- The outboard half of a drone arm's hinge: the arm is level in flight and hangs 90 degrees down for transport.
- Datum: seam plane on the arm's axis; x outboard, z up.
- Arm tube: 35 mm outside, inner end at x = 16, held by 4 mm pins from above and below at x = 28.
- Inner half: 6 mm pivot across the arm at x = 0, z = -28, in a 10.1 mm slot; flat underside at z = -20.2.
- On top it has a bed at z = 16.5, reaching to x = -13.8. An M6 lock stud stands there at x = -6.5, with a 60 degree cone, 11 mm across, that presses down.
- A 21 x 10.3 mm plug must pass, centred on z = -3.5.
- Loads: 160 N lift at x = 440; when hanging, 100 N inward at the same distance.
- Spray, rinsing. 1,200 a year.

Lift makes 70 N m, which closes the seam and pulls about 1.7 kN on the pivot. I mill the part from 7075-T6, because lug, tongue and socket point in different directions and all need accurate faces.

The tube is glued into a socket 37 mm deep and 35.1 mm across, in a 39 mm sleeve. A 24 mm bore passes the plug. The lug is 9.9 mm wide, with 4 mm of metal round the eye; the bearing stress in flight is 1,700 / (6 x 9.9) = 29 MPa.

A heel on the lug meets the inner half's underside at 90 degrees. The 100 N push gives 44 N m, so 4.2 kN on a 5 x 9.9 mm land: 85 MPa. The pivot takes the same 4.2 kN, which is the eye's worst case: 4,200 / (6 x 9.9) = 71 MPa. 7075-T6 yields at about 500 MPa, so both hold.

The tongue is 18 mm wide and 4.7 mm thick and stays 0.3 mm off its bed, so the lock always pulls on the seam. Its slot is open-ended and lets the tongue swing off the stud. The cone's seat lies 0.15 mm outboard of the stud, so tightening draws the halves together.

The part in OpenSCAD (millimetres):

```openscad
// Outer hinge.

$fn = 180;
eps = 0.01;

CLEAR = 6.6;
TUBE_D = 35;
SLEEVE_D = 39;
SLEEVE_L = 53;
SOCKET_DEEP = 37;
BOND = 0.1;
SLEEVE_FLAT = 20.2;
FLAT_W = 7;
RIB_SPAN = 42;
RIB_W = 4;
SLEEVE_BLEND = 6.5;
CABLE_BORE = 24;  // an XT90 plug passes
CABLE_Z = -3.5;
CABLE_EDGE = 1.5;
HINGE_PIN_X = 28;
HINGE_PIN = 4;
CHIN_W = 20;  // as wide as the shoulder of an ISO 7379 screw 6 x 20 is long
CHIN_L = 20;
PIVOT_Z = -28;
PIVOT_D = 6;
LUG_R = 7;
LUG_CUT = 4;
LUG_W = 10;
LUG_PLAY = 0.1;
LUG_HEEL = -SLEEVE_FLAT - PIVOT_Z;
HEEL_REACH = 13;
HEEL_LAND = 5;  // the land meets the chin when the arm hangs
TONGUE_W = 18;  // the tongue lies sunk in the inner half
TONGUE_TOP = 21.5;
TONGUE_BED = 16.5;
TONGUE_REACH = 13.5;
TONGUE_GAP = 0.3;
LOCK_X = -6.5;
CONE_D = 11;
CONE_ANGLE = 60;
CONE_DRAW = 0.15;

// A solid of revolution about x from (radius, x) corners.
module turned(profile) {
    rotate([0, 90, 0]) rotate_extrude() polygon(profile);
}

// The coupling's section, with pads [width, z from, z to] blended into it.
module sleeve_section(pads = []) {
    offset(r = -SLEEVE_BLEND) offset(r = SLEEVE_BLEND) {
        circle(d = SLEEVE_D);
        square([RIB_SPAN, RIB_W], center = true);
        square([FLAT_W, 2 * SLEEVE_FLAT], center = true);
        for (pad = pads)
            translate([-pad[0] / 2, pad[1]]) square([pad[0], pad[2] - pad[1]]);
    }
}

module hinge_half(pads = []) {
    mouth = SLEEVE_L;
    floor_x = SLEEVE_L - SOCKET_DEEP;
    socket = (TUBE_D + BOND) / 2;
    bore = CABLE_BORE / 2;
    difference() {
        rotate([90, 0, 90]) {
            linear_extrude(SLEEVE_L) sleeve_section();
            linear_extrude(CHIN_L)
                sleeve_section(concat([[CHIN_W, -SLEEVE_FLAT, 0]], pads));
        }
        turned([[0, floor_x], [socket, floor_x], [socket, mouth - 0.5],
                [socket + 0.5, mouth], [socket + 0.5, mouth + eps], [0, mouth + eps]]);
        translate([0, 0, CABLE_Z])
            turned([[0, -eps], [bore + CABLE_EDGE, -eps], [bore + CABLE_EDGE, 0],
                    [bore, CABLE_EDGE], [bore, floor_x + eps], [0, floor_x + eps]]);
        translate([HINGE_PIN_X, 0, 0])
            cylinder(d = HINGE_PIN, h = 2 * SLEEVE_FLAT + 2 * eps, center = true);
    }
}

CONE_TAPER = tan(CONE_ANGLE / 2);
CONE_POINT = CONE_D / 2 / CONE_TAPER;

flat = LUG_R - LUG_CUT;
toe = PIVOT_Z - HEEL_REACH;
lug = [
    [CHIN_L, -SLEEVE_FLAT + eps], [CHIN_L, -SLEEVE_FLAT - 1],
    [0, toe], [-LUG_HEEL, toe], [-LUG_HEEL, toe + HEEL_LAND],
    [-LUG_R, PIVOT_Z + flat], [-flat, PIVOT_Z + LUG_R],
    [0, PIVOT_Z + LUG_R], [0, -SLEEVE_FLAT + eps]
];

module hinge() {
    tongue_h = TONGUE_TOP - TONGUE_BED - TONGUE_GAP;
    difference() {
        union() {
            hinge_half([[TONGUE_W, 0, TONGUE_TOP]]);
            rotate([90, 0, 0])
                linear_extrude(LUG_W - LUG_PLAY, center = true) polygon(lug);
            translate([-TONGUE_REACH, -TONGUE_W / 2, TONGUE_TOP - tongue_h])
                cube([TONGUE_REACH + eps, TONGUE_W, tongue_h]);
        }
        translate([LOCK_X + CLEAR / 2 - TONGUE_REACH, -CLEAR / 2, TONGUE_BED])
            cube([TONGUE_REACH, CLEAR, TONGUE_TOP]);
        translate([LOCK_X + CONE_DRAW, 0, TONGUE_TOP - CONE_POINT])
            cylinder(r1 = 0, r2 = (CONE_POINT + eps) * CONE_TAPER, h = CONE_POINT + eps);
        translate([0, 0, PIVOT_Z]) rotate([90, 0, 0])
            cylinder(d = PIVOT_D, h = CHIN_W, center = true);
    }
}

hinge();
```
